Ten times a year we need a left wing tip for a small unmanned aircraft. It closes the wing outboard of a control surface and carries the outer end of that surface's hinge.

Coordinates in mm from the aircraft's beak, X aft and Z up. The tip begins on a flat plane 880 left of the centre line and ends at 1,000; the given skin surface fixes its outside. On that plane it is attached to the wing only ahead of about x = 1,092. Behind that, the control surface moves past it with a 0.8 gap. The wing offers a locating hole, 8.3 in diameter and 4 deep, at x = 1,075, z = 21.

The hinge is a fixed carbon rod, 3 in diameter, at x = 1,110, z = 20. It is pushed in from the wing root, reaches 10 past the plane and must not rattle. Air load on it here is about 20 N.

The hinge end sets the inside of this piece; the rest is a light cap. I sinter it from PA12 powder with a 0.8 mm skin, so that the curved shell and the hinge boss are one piece.

A solid 0.8 mm rib closes the inner face, since much of it lies open beside the moving surface. The hinge socket stands in a 9 mm boss behind that rib. It is reamed to 3.05 mm, because a sintered bore would be too rough for a rod that must not rattle. It is 12.5 mm deep, so the rod never bottoms before it has its 10 mm of grip. 20 N over 3 × 10 mm is 0.7 MPa.

A tapered nub, 8 mm at its base and 4 mm long, sets the tip in the wing's hole while the epoxy cures; the matching outlines of the two skins give the angle. A 12 mm hole in the rib lets the powder out, and faces the end of the control surface.

CAD program (CadQuery, mm):

```python
"""Left tip."""

import cadquery as cq

CHORD_SHARES = (0, 0.015, 0.07, 0.17, 0.31, 0.48, 0.66, 0.82, 0.95, 1)
SKIN_ROWS = [
    ((-7, 0, 0), (1514, 0, -5), (103, 190, 229, 207, 169, 128, 78, 41), (-17, -55, -114, -153, -141, -86, -30, -38)),
    ((14, 65, 0), (1472, 28, -6), (101, 186, 223, 203, 170, 130, 86, 44), (-16, -54, -111, -149, -141, -91, -36, -32)),
    ((75, 128, 0), (1414, 62, -7), (87, 170, 208, 196, 167, 131, 92, 56), (-15, -53, -107, -143, -136, -93, -42, -32)),
    ((161, 185, 0), (1404, 125, -8), (66, 140, 181, 181, 155, 124, 89, 49), (-14, -48, -96, -130, -122, -84, -41, -24)),
    ((276, 230, -1), (1398, 215, -8), (47, 105, 139, 150, 135, 110, 78, 34), (-13, -43, -83, -110, -100, -68, -30, -16)),
    ((327, 262, -8), (1383, 305, -9), (29, 83, 120, 136, 124, 97, 64, 24), (-18, -42, -72, -85, -67, -35, -14, -8)),
    ((365, 298, -16), (1353, 430, -9), (15, 66, 103, 122, 114, 93, 62, 25), (-23, -34, -46, -40, -17, -2, 1, -4)),
    ((438, 365, -28), (1299, 620, -5), (-3, 38, 72, 90, 88, 74, 52, 21), (-35, -38, -35, -18, 2, 13, 12, 0)),
    ((513, 441, -38), (1239, 820, -1), (-19, 10, 38, 60, 68, 61, 44, 20), (-45, -46, -39, -19, 7, 20, 17, 2)),
    ((555, 489, -44), (1200, 945, 0), (-28, -4, 20, 41, 55, 52, 38, 18), (-51, -50, -43, -23, 2, 17, 16, 1)),
    ((571, 507, -46), (1186, 990, 1), (-36, -22, -6, 12, 35, 37, 23, 11), (-48, -45, -38, -20, 12, 24, 15, 2)),
    ((574, 510, -47), (1183, 1000, 1), (-45, -40, -28, -10, 24, 32, 15, 5), (-45, -40, -28, -10, 24, 32, 15, 5)),
]
UPPER, LOWER = 1, -1
WALL = 0.8
EDGE = 1  # trailing edge and tip edge are blunt
TIP_SEAM = 880
WING_SPLIT = 956  # between fore wing and aft wing
BEYOND = 1600  # clear of the aircraft in every direction
RIB = 0.8
NUB_D = 8
NUB_LENGTH = 4
TIP_NUB = (1075, 21)
ELEVON_X = 1110
ELEVON_Z = 20
HINGE_BORE = 3.05
HINGE_ROD_GRIP = 10
HINGE_SOCKET = HINGE_ROD_GRIP + 2.5


def spline_weights(count, t):
    """The points that count at t (0 to 1) on a clamped cubic B-spline, each with its weight."""
    spans = count - 3
    first = min(max(int(t * spans), 0), spans - 1)
    knots = [min(max(k - 3, 0), spans) for k in range(first, first + 7)]
    weights = [1.0]
    for degree in (1, 2, 3):
        shares = [(t * spans - knots[k]) / (knots[k + degree] - knots[k]) for k in range(4 - degree, 4)]
        passed = [w * s for w, s in zip(weights, shares)]
        weights = [w - out + gained for w, out, gained in zip(weights + [0], passed + [0], [0] + passed)]
    return list(enumerate(weights, first))


def guide_points(face):
    """The rows of one face as points, from the left tip to the right."""
    rows = []
    for lead, trail, upper, lower in SKIN_ROWS:
        levels = [lead[2], *(z + face * EDGE / 2 for z in (*(upper if face == UPPER else lower), trail[2]))]
        rows.append([(lead[0] + (trail[0] - lead[0]) * s, lead[1] + (trail[1] - lead[1]) * s, z) for s, z in zip(CHORD_SHARES, levels)])
    return [[(x, -y, z) for x, y, z in row] for row in rows[:0:-1]] + rows


GUIDES = {face: guide_points(face) for face in (UPPER, LOWER)}


def skin_point(face, chord, span, depth=0):
    """The point at chord (0 to 1) and span (-1 to 1), at a depth under the skin."""
    rows = GUIDES[face]
    terms = [(a * b, rows[j][i]) for j, a in spline_weights(len(rows), (span + 1) / 2) for i, b in spline_weights(len(CHORD_SHARES), chord)]
    here = cq.Vector(*(sum(w * p[k] for w, p in terms) for k in range(3)))
    if not depth:
        return here
    aft, out = skin_point(face, chord + 1e-4, span) - here, skin_point(face, chord, span + 1e-4) - here
    return here - aft.cross(out).normalized() * (face * depth)


def boundary(holds, outside, inside):
    """Where a condition begins to hold between two values."""
    for _ in range(15):
        middle = (outside + inside) / 2
        outside, inside = (outside, middle) if holds(middle) else (middle, inside)
    return inside


SPANS = [k / 40 for k in range(-20, 41)]  # from the left flank to the right tip


def skin():
    """Body and right wing as one solid, lofted through its sections."""
    chords = [k / 7 for k in range(8)]

    def curve(face, span):
        ways = [(skin_point(face, c + 1e-6, span) - skin_point(face, c - 1e-6, span)) / 2e-6 for c in (0, 1)]
        return cq.Edge.makeSpline([skin_point(face, c, span) for c in chords], tangents=ways, parameters=chords, scale=False)

    sections = [
        cq.Wire.assembleEdges([
            curve(UPPER, s),
            cq.Edge.makeLine(skin_point(UPPER, 1, s), skin_point(LOWER, 1, s)),
            curve(LOWER, s),
        ])
        for s in SPANS
    ]
    return cq.Workplane(obj=cq.Solid.makeLoft(sections))


def room():
    """The hollow inside the skin. It stops short of the chine, the trailing edge and the tip, which are solid."""
    def chords(span):
        clear = lambda c: (skin_point(UPPER, c, span, WALL) - skin_point(LOWER, c, span, WALL)).z
        first, last = boundary(lambda c: clear(c) > 4, 0, 0.3), boundary(lambda c: clear(c) > 1, 1, 0.3)
        return [first + (last - first) * k / 28 for k in range(29)]

    rows = [(span, chords(span)) for span in (*SPANS[1:-5], 0.89, 0.905, 0.92, 0.935, 0.95, 0.96, 0.97, 0.98)]
    top, bottom = (
        cq.Face.makeSplineApprox([[skin_point(face, c, span, WALL) for c in row] for span, row in rows], tol=0.01, minDeg=3, maxDeg=3)
        for face in (UPPER, LOWER)
    )
    sides = [cq.Face.makeRuledSurface(a, b) for a, b in zip(top.Edges(), bottom.Edges())]
    return cq.Workplane(obj=cq.Solid.makeSolid(cq.Shell.makeShell([top, bottom, *sides])))


def outboard(y):
    """The space around the aft wing, from y outwards."""
    return cq.Workplane("XY", origin=(WING_SPLIT, y, -BEYOND)).box(
        BEYOND - WING_SPLIT, BEYOND - y, 2 * BEYOND, centered=False
    )


def boss(x, z, d, length):
    """A cylinder that starts at the seam and runs outboard."""
    return cq.Workplane("XZ", origin=(x, TIP_SEAM, z)).circle(d / 2).extrude(-length)


def make_right_tip():
    hollow = (
        room()
        .intersect(outboard(TIP_SEAM + RIB))
        .cut(boss(*TIP_NUB, NUB_D + 4, NUB_LENGTH + 1.5))
        .cut(boss(ELEVON_X, ELEVON_Z, 9, HINGE_SOCKET + 1.5))
    )
    lead = 0.4
    lead_in = cq.Solid.makeCone(
        HINGE_BORE / 2 + lead, HINGE_BORE / 2, lead,
        pnt=cq.Vector(ELEVON_X, TIP_SEAM, ELEVON_Z), dir=cq.Vector(0, 1, 0),
    )
    nub = cq.Solid.makeCone(
        NUB_D / 2, NUB_D / 2 - 0.6, NUB_LENGTH,
        pnt=cq.Vector(TIP_NUB[0], TIP_SEAM, TIP_NUB[1]), dir=cq.Vector(0, -1, 0),
    )
    return (
        skin()
        .intersect(outboard(TIP_SEAM))
        .cut(hollow)
        .cut(boss(ELEVON_X, ELEVON_Z, HINGE_BORE, HINGE_SOCKET))
        .cut(cq.Workplane(obj=lead_in))
        .cut(boss(ELEVON_X + 28, ELEVON_Z - 4, 12, 2))  # powder comes out here
        .union(cq.Workplane(obj=nub))
    )


result = make_right_tip().mirror("XZ")
```
